- Job: hold the polyurethane buffer that ends a lifting carriage's upward travel if its limit switch fails.
- Datum: the flat front face of a welded steel column, 8 mm thick, and the column's middle plane.
- Buffer: 30 mm diameter, 30 mm high, with an M8 stud 10 mm long, pointing down. Its axis is 22 mm in front of the face and 28 mm to one side of the middle plane.
- Room on that side: from the middle plane, where a chain runs, to 57 mm out, where a cable runs. A folding cover passes 47 mm in front of the face.
- Load: the lift drive can push up with 6 kN. The carriage can arrive at 0.5 m/s; with a full sack and the counterweight, about 250 kg are then moving, and the lift motor's rotor carries about 50 J more.
- Dusty hall, rarely touched.
- One per robot, 60 robots a year.

A short shelf is enough, though not a thin one: 20 mm S235 plate, 50 mm wide, standing 40 mm out from the column and welded along its back edge. Centred on the buffer, it leaves 3 mm to the chain's space, 4 mm to the cable and 7 mm to the cover.

The drive's 6 kN acts 22 mm from the weld, so the moment is 132,000 N mm. For that alone 12 mm plate would do: its section is 50 × 12² / 6 = 1,200 mm³, hence 110 MPa, just under half the yield of S235.

But 6 kN is a steady push, and the carriage arrives moving. Its 250 kg at 0.5 m/s bring 31 J, the motor's rotor brings 50 J, and the drive adds 6 kN × 15 mm = 90 J while the buffer is squeezed to half its height. To take 171 J in 15 mm, a spring peaks at 2 × 171 / 0.015, or 22.8 kN. That is 418 MPa in a 12 mm plate, 183 MPa above yield: it would bend. So the plate is 20 mm thick, which also takes the whole 10 mm stud in a plain through thread. The section is 50 × 20² / 6 = 3,333 mm³ and the stress 150 MPa. Polyurethane stiffens as it is squeezed, so the true peak is higher; the 20 mm plate yields only at 34 kN.

The outline is laser-cut with two 8 mm corner radii at the free end. The M8 thread is cut after welding, so heat and spatter cannot spoil it.

CAD program (build123d, mm):

```python
"""Stop lug.

x = 0 is the column's front face, and the lug stands out towards -x. y = 0 is the buffer's axis,
28 from the column's middle plane. z = 0 is the underside, where the buffer sits.
FRONT and HIGH_BUFFER are measured from the robot's slewing axis, 190 behind the front face.
"""

from math import radians, sin, tan
from build123d import *

BELOW = (Align.CENTER, Align.CENTER, Align.MAX)
CUT = Mode.SUBTRACT


def on_top(z, points=((0, 0),)):
    return [Pos(x, y, z) for x, y in points]


FRONT = -190
PLATE_T = 20  # 12 would bear the drive's steady push, but bend when the carriage arrives at speed
HIGH_BUFFER = (FRONT - 22, -28)
STOP_LUG = (40, 50)


def outline(*corners):
    """A face through corners (x, y), rounded where a radius follows."""
    points, runs = [Vector(c[:2]) for c in corners], []
    for k, (corner, p) in enumerate(zip(corners, points)):
        r = corner[2] if len(corner) > 2 else 0
        a, b = (points[k - 1] - p).normalized(), (points[(k + 1) % len(points)] - p).normalized()
        half = radians(a.get_angle(b)) / 2
        runs.append([p + a * (r / tan(half)), p + (a + b).normalized() * (r / sin(half) - r), p + b * (r / tan(half))] if r else [p])
    edges = []
    for run, after in zip(runs, runs[1:] + runs[:1]):
        edges += [Edge.make_three_point_arc(*run)] if len(run) == 3 else []
        edges += [Edge.make_line(run[-1], after[0])] if (run[-1] - after[0]).length > 1e-6 else []
    return Face(Wire(edges))


def holes(d, depth, places):
    with Locations(*places):
        Cylinder(d / 2, depth, align=BELOW, mode=CUT)


length, width = STOP_LUG
with BuildPart() as lug:
    with BuildSketch():
        add(outline((0, -width / 2), (0, width / 2), (-length, width / 2, 8), (-length, -width / 2, 8)))
    extrude(amount=PLATE_T)
    holes(8, PLATE_T, on_top(PLATE_T, [(HIGH_BUFFER[0] - FRONT, 0)]))

result = lug.part
```
